Four posts carry a tote over a robot's deck. Two of them also take in a sensor's cable, and those two are this part: 120 a year.

Datum: the middle of the post's foot, z up, x along the robot and away from its middle, y outward.

- It is welded to a level steel foot at z = 0 and to a level bracket at z = 354. The bracket's connection is centred 8 mm further out in y than the foot's.
- Cables run up inside: up to two leads of 4 mm, and an M8 plug must pass beside one of them.
- The sensor's lead enters with its M8 plug from the side that faces the robot's middle, at z = 210, through a 14 mm grommet.
- A sheet-metal clamp pinches the post along x between z = 230 and 266. Its spacers are 29.7 mm long, and it should spring by 0.3 mm.

Load: 130 N down and 44 N along x at the top, when the brakes drop.

Cables inside and flat faces for a clamp call for rectangular tube. I saw it from 40 x 30 x 2 mm S235, which welds to foot and bracket. The 30 mm depth lies along x, so the clamp closes by 0.3 mm onto its spacers and grips, if the tube is true to size. EN 10219 allows it ±0.5 mm, and at 29.5 mm the clamp would be 0.2 mm loose. So each delivery of tube must be measured, and the spacers cut 0.3 mm shorter than its depth. Inside, 36 x 26 mm leave room for a plug beside the leads.

The top sits 8 mm further out over 354 mm of height, so the post leans by 1.3°. Both ends are mitred by that angle and lie flat on foot and bracket, with no wedge to fill with weld.

As a cantilever, the post takes 44 × 354 = 15.6 Nm at its foot. On about 2.3 cm³ that is 7 MPa, so strength doesn't decide the size.

One 14 mm hole is drilled through the inner wall at 210 mm. It ends 13 mm below the clamp.

The part in CadQuery (millimetres):

```python
"""Cable post."""

import math
import cadquery as cq

DECK_TOP = 360
POST_W = 40
POST_D = 30
POST_WALL = 2
POST_R = 5
LEAN = 1.3
HEAD_Z = 714
POST_H = HEAD_Z - DECK_TOP
POST_HOLE_Z = 570
POST_HOLE_D = 14

POST_L = POST_H / math.cos(math.radians(LEAN))
POST_HOLE_AT = (POST_HOLE_Z - DECK_TOP) / math.cos(math.radians(LEAN))


def make_post():
    """Rectangular tube along z, both ends mitred by its lean."""
    rise = POST_W * math.tan(math.radians(LEAN))
    outer = (
        cq.Workplane("XY", origin=(0, 0, -5))
        .rect(POST_D, POST_W)
        .extrude(POST_L + 10)
        .edges("|Z")
        .fillet(POST_R)
    )
    inner = (
        cq.Workplane("XY", origin=(0, 0, -5))
        .rect(POST_D - 2 * POST_WALL, POST_W - 2 * POST_WALL)
        .extrude(POST_L + 10)
        .edges("|Z")
        .fillet(POST_R - POST_WALL)
    )
    mitred = (
        cq.Workplane("YZ")
        .polyline([(-POST_W, -rise), (POST_W, rise), (POST_W, POST_L + rise), (-POST_W, POST_L - rise)])
        .close()
        .extrude(POST_D, both=True)
    )
    return outer.cut(inner).intersect(mitred)


hole = (
    cq.Workplane("YZ", origin=(-POST_D / 2, 0, POST_HOLE_AT))
    .circle(POST_HOLE_D / 2)
    .extrude(2 * POST_WALL)
)

result = make_post().cut(hole)
```
